This last link of a robot arm carries the tool flange and a camera. Heights run down from the joint's face, angles anticlockwise from the camera's side, seen from the joint. At 0 a ring 85 mm across has a 63 mm pilot and, on a 74 mm circle, eight M3 from 0° and a 3 mm dowel at 33.75°. At 43.9 mm the tool flange has the same diameter and pilot, and on a 73.2 mm circle four M3 from 30° and a 3 mm dowel at 150°. There the camera's shell, its lens 75 mm aside, ends in an oval 58.7 × 68 mm, with M3 at (−19.5, ±22.5) and 2 mm dowels at (−15, ±25.5), measured from the lens with x outward. A lit ring 3.6 mm high and 2.2 mm thick shows above the flange, unloaded; behind it lies an LED strip 3.4 mm wide and 0.9 mm thick, whose lead runs inward. A button and two sockets need M10×1 threads; three 6 mm keys sit behind the camera, under a soft cover 1 mm thick. Cables stay hidden; peak moment 54 Nm; 600 a year.

Barrel, neck and the camera's domed rear could be three parts, but that adds seams to seal. As one investment casting in A356 they need machining only at the faces, bore, ring seat and holes.

The barrel has a 63 mm bore in 85 mm, so its 11 mm wall takes both screw circles and the M10 threads. The dome is 3 mm thick, and 2 mm under the keys' cover, with posts inside for the camera's screws and dowels. The neck narrows to 38 mm, and an 11 mm tunnel, sloped at 25°, leads the cables through it.

At the tool end a rebate 3.8 mm high gives the lit ring 0.1 mm of play at each face. It stops at a radius of 39.2 mm, so the flange seats on solid metal inside it and the ring stays unloaded. That leaves 1.1 mm behind the ring for the LED strip, and a notch 4 mm wide on the camera's side lets its lead into the bore. An O-ring groove in the rebate seals the ring. A shallow recess over the dome takes a soft cover for the keys.

The model, in CadQuery:

```python
"""End body. z = 0 is the joint's face and z points up to the joint, so the tool flange's face is at z = -43.9; x points to the camera.
The sizes from CAMERA_SEAM to KEY_STRIP count from the camera instead: z = 0 is its front, 111 mm below the joint's face, and x = 0 is its lens.
"""

import math
import cadquery as cq

COUNT = 8  # screws in each ring
SMALL_R, SMALL_OUT, SMALL_PILOT = 42.5, 54.5, 31.5
LINK_BOLTS, LINK_SCREW = 37, (3, 6)
SEAL_WIDE = 1.5  # every O-ring's groove
CHAMFER = 0.5
DOWEL_D, DOWEL_LONG, DOWEL_ANGLE = 3, 8, 11.25  # clocks each ring and adapter
END_BODY = 43.9
RING_HIGH, RING_SEAL, RING_GROOVE, RING_PLAY = 3.6, 41, 0.7, 0.1  # the light ring floats between two O-rings, with that play to each metal face
REBATE = RING_HIGH + 2 * RING_PLAY
LIGHT_STRIP_R, LIGHT_STRIP_NOTCH = 39.2, 4  # right behind the ring; its lead passes a notch at the neck
FLANGE_SCREWS = (36.6, (30, 120, 210, 300))
BUTTON_ANGLE, BUTTON_Z, BUTTON_THREAD, BUTTON_DISH = 61, -24, 10, 14
TOOL_SOCKET_ANGLES, TOOL_SOCKET_Z = (-72, -100), -20  # M8 sockets of IEC 61076-2-104
NECK_ROWS = [(33, 25.5, -3), (39, 20.8, -7), (44.5, 19, -9), (50, 20, -8), (57, 23, -6)]  # (x, half width, top)
TUNNEL_D, TUNNEL_Z, TUNNEL_SLOPE, TUNNEL_LONG = 11, -20, 25, 24  # the cables' way through the neck
FLANGE_DOWEL = 150  # degrees, on the screws' circle
LENS_OFFSET, LENS_REACH = 75, 165.5
CAMERA_SEAM = LENS_REACH - SMALL_OUT - END_BODY
DOME_ROWS = [(CAMERA_SEAM, 29, 29.7, 34), (80, 28.7, 29.3, 33.8), (92, 27.6, 28, 33), (103, 24.6, 24.8, 30.8), (110.5, 20, 20, 27.2), (115.8, 13.8, 13.8, 21.8), (118.5, 7.5, 7.5, 15.5)]
CAMERA_FULLNESS = 3
DOME_WALL = 3
GROOVE_SCREW = (-19.5, 22.5)
CAMERA_DOWEL_D, CAMERA_DOWEL_LONG = 2, 8  # across the rear seam
CAMERA_DOWELS = [(-15, 25.5), (-15, -25.5)]
KEY_STRIP_WIDE, KEY_STRIP_START, KEY_STRIP_T = 21, CAMERA_SEAM + 6, 1
KEYS = (-9, 0, 9)
RING_ANGLES = [360 / COUNT * (i + 0.5) for i in range(COUNT)]
POINT = 0.3  # a twist drill's point, over its diameter


def on_circle(r, angle, z=0):
    return (r * math.cos(math.radians(angle)), r * math.sin(math.radians(angle)), z)


def camera_ring(row):
    """One section of the camera: a full oval round the lens axis."""
    z, near, far, half = row
    points = []
    for x, y, _ in (on_circle(1, 180 + 11.25 * k) for k in range(32)):
        k = (abs(x) ** CAMERA_FULLNESS + abs(y) ** CAMERA_FULLNESS) ** (-1 / CAMERA_FULLNESS)
        points.append(cq.Vector((far - near) / 2 + (far + near) / 2 * k * x, half * k * y, z))
    return cq.Wire.assembleEdges([cq.Edge.makeSpline(points, periodic=True, parameters=list(range(33)))])


def turned(points):
    """A solid of revolution about z, from an outline of (r, z) corners."""
    return cq.Workplane("XZ").polyline(points).close().revolve(360, (0, 0, 0), (0, 1, 0))


def sleeve(inner, outer, z0, z1):
    return [(inner, z0), (outer, z0), (outer, z1), (inner, z1)]


UP, DOWN = (0, 0, 1), (0, 0, -1)


def hole_shape(at, along, points):
    return turned(points).val().moved(cq.Location(cq.Plane(origin=at, normal=along)))


def drilled(at, along, d, depth):
    """A through hole from at along a way."""
    return hole_shape(at, along, sleeve(0, d / 2, -0.1, depth + 0.1))


def blind_hole(at, along, size, thread, d, depth):
    """A hole of the full size down to thread, and of the drill's d down to depth."""
    return hole_shape(at, along, [(0, -0.1), (size / 2, -0.1), (size / 2, thread), (d / 2, thread), (d / 2, depth), (0, depth + POINT * d)])


def tapped(at, along, size, grip, pitch=0.5):
    thread = round(grip + 1.6 * pitch, 1)
    return blind_hole(at, along, size, thread, round(size - pitch, 2), round(thread + 1.7 * pitch, 1))


def reamed(at, along, size, depth):
    return blind_hole(at, along, size, depth, round((size - 0.1) * 20) / 20, depth + 0.7)


def dished(at, along, size, depth, dish):
    """A threaded through hole with a countersink."""
    wide = size / 2
    return hole_shape(at, along, [(0, -1), (dish / 2 + 1, -1), (wide, dish / 2 - wide), (wide, depth + 0.1), (0, depth + 0.1)])


def inward(angle):
    return on_circle(-1, angle)


END_TURN = 180 / COUNT  # turned so that a key passes the camera on its way to the joint's own radial screws, just above this part
CAMERA_ON_END = (LENS_OFFSET, 0, SMALL_OUT - LENS_REACH)
DOME_TOP = DOME_ROWS[-1][0]


def in_camera(x, y, z):
    return (x + CAMERA_ON_END[0], y + CAMERA_ON_END[1], z + CAMERA_ON_END[2])


def dome_skin(inset):
    """The camera's rounded rear, or what lies inset under it."""
    rows = [(z - inset * (i / (len(DOME_ROWS) - 1)) ** 2, *(v - inset * (1 - (i / (len(DOME_ROWS) - 1)) ** 4 * 0.7) for v in sizes)) for i, (z, *sizes) in enumerate(DOME_ROWS)]
    return cq.Workplane(obj=cq.Solid.makeLoft([camera_ring(row) for row in rows]))


def strip_zone():
    return (
        cq.Workplane("XY")
        .box(KEY_STRIP_WIDE, 100, 70, centered=(True, True, False))
        .edges("|Y")
        .fillet(7)
        .translate((0, 0, KEY_STRIP_START))
    )


def neck():
    rings = []
    for x, half, top in NECK_ROWS:
        low, knee = -END_BODY - 2, top - half
        ring = (
            cq.Workplane("YZ", origin=(x, 0, 0))
            .moveTo(half, knee)
            .threePointArc((0, top), (-half, knee))
            .lineTo(-half, low)
            .lineTo(half, low)
            .close()
        )
        rings.append(ring.val())
    above = cq.Workplane("XY", origin=(0, 0, -END_BODY)).box(200, 200, 100, centered=(True, True, False))
    return cq.Workplane(obj=cq.Solid.makeLoft(rings)).intersect(above)


def end_outside():
    """The end body with its neck and the camera's rear, before hollows and holes."""
    rear = dome_skin(0).cut(strip_zone().cut(dome_skin(KEY_STRIP_T)))
    return (
        cq.Workplane("XY", origin=(0, 0, -END_BODY))
        .circle(SMALL_R)
        .extrude(END_BODY)
        .rotate((0, 0, 0), (0, 0, 1), 180)
        .union(rear.translate(CAMERA_ON_END))
        .union(neck())
    )


def end_hollow():
    """What the casting has open toward the tool."""
    seam = (0, 0, CAMERA_SEAM - 1)
    screw_posts = (
        cq.Workplane("XY", origin=seam)
        .pushPoints([(GROOVE_SCREW[0] - 0.8, side * (GROOVE_SCREW[1] + 0.8)) for side in (1, -1)])
        .circle(4.5)
        .extrude(60)
    )
    dowel_posts = (
        cq.Workplane("XY", origin=seam)
        .pushPoints([(x, 1.03 * y) for x, y in CAMERA_DOWELS])
        .circle(3.6)
        .extrude(60)
    )
    return dome_skin(DOME_WALL).cut(screw_posts).cut(dowel_posts).translate(CAMERA_ON_END)


def end_holes():
    r, angles = FLANGE_SCREWS
    wall = SMALL_R - SMALL_PILOT + 0.6
    slope = math.radians(TUNNEL_SLOPE)
    tunnel_end = (SMALL_PILOT + TUNNEL_LONG * math.cos(slope), 0, TUNNEL_Z - TUNNEL_LONG * math.sin(slope))
    top = [tapped(on_circle(LINK_BOLTS, a + END_TURN), DOWN, *LINK_SCREW) for a in RING_ANGLES]
    top.append(reamed(on_circle(LINK_BOLTS, DOWEL_ANGLE + END_TURN), DOWN, DOWEL_D, DOWEL_LONG / 2 + 1.5))
    keys = [drilled(in_camera(0, y, DOME_TOP - KEY_STRIP_T), DOWN, 6.1, DOME_WALL + 1) for y in KEYS]
    under = [
        *(tapped(on_circle(r, a, -END_BODY), UP, 3, 7.2) for a in angles),
        *(tapped(in_camera(GROOVE_SCREW[0], side * GROOVE_SCREW[1], CAMERA_SEAM), UP, 3, 6) for side in (1, -1)),
        reamed(on_circle(r, FLANGE_DOWEL, -END_BODY), UP, DOWEL_D, DOWEL_LONG / 2 + 1.5),
        *(reamed(in_camera(x, y, CAMERA_SEAM), UP, CAMERA_DOWEL_D, CAMERA_DOWEL_LONG / 2 + 0.5) for x, y in CAMERA_DOWELS),
    ]
    through_neck = [drilled(tunnel_end, (-math.cos(slope), 0, math.sin(slope)), TUNNEL_D, TUNNEL_LONG + 4)]
    radial = [
        dished(on_circle(SMALL_R, a, z), inward(a), BUTTON_THREAD, wall, BUTTON_DISH)
        for a, z in ((BUTTON_ANGLE, BUTTON_Z), *((a, TOOL_SOCKET_Z) for a in TOOL_SOCKET_ANGLES))
    ]
    return top + keys + under + through_neck + radial


r = SMALL_PILOT
rebate_top = REBATE - END_BODY
lead_notch = (
    cq.Workplane("XY")
    .box(12, LIGHT_STRIP_NOTCH, REBATE + 1, centered=(False, True, False))
    .translate((LIGHT_STRIP_R + 1 - 12, 0, -END_BODY - 1))
)
seal_groove = turned(sleeve(RING_SEAL - SEAL_WIDE / 2, RING_SEAL + SEAL_WIDE / 2, rebate_top - 0.1, rebate_top + RING_GROOVE))
bore = turned([(0, 1), (r + CHAMFER + 1, 1), (r, -CHAMFER), (r, CHAMFER - END_BODY), (r + CHAMFER + 1, -END_BODY - 1), (0, -END_BODY - 1)])

body = (
    end_outside()
    .cut(end_hollow())
    .cut(turned(sleeve(LIGHT_STRIP_R, SMALL_R + 0.4, -END_BODY - 1, rebate_top)))
    .cut(lead_notch)
    .cut(seal_groove)
    .cut(bore)
)
for hole in end_holes():
    body = body.cut(cq.Workplane(obj=hole))

result = body
```
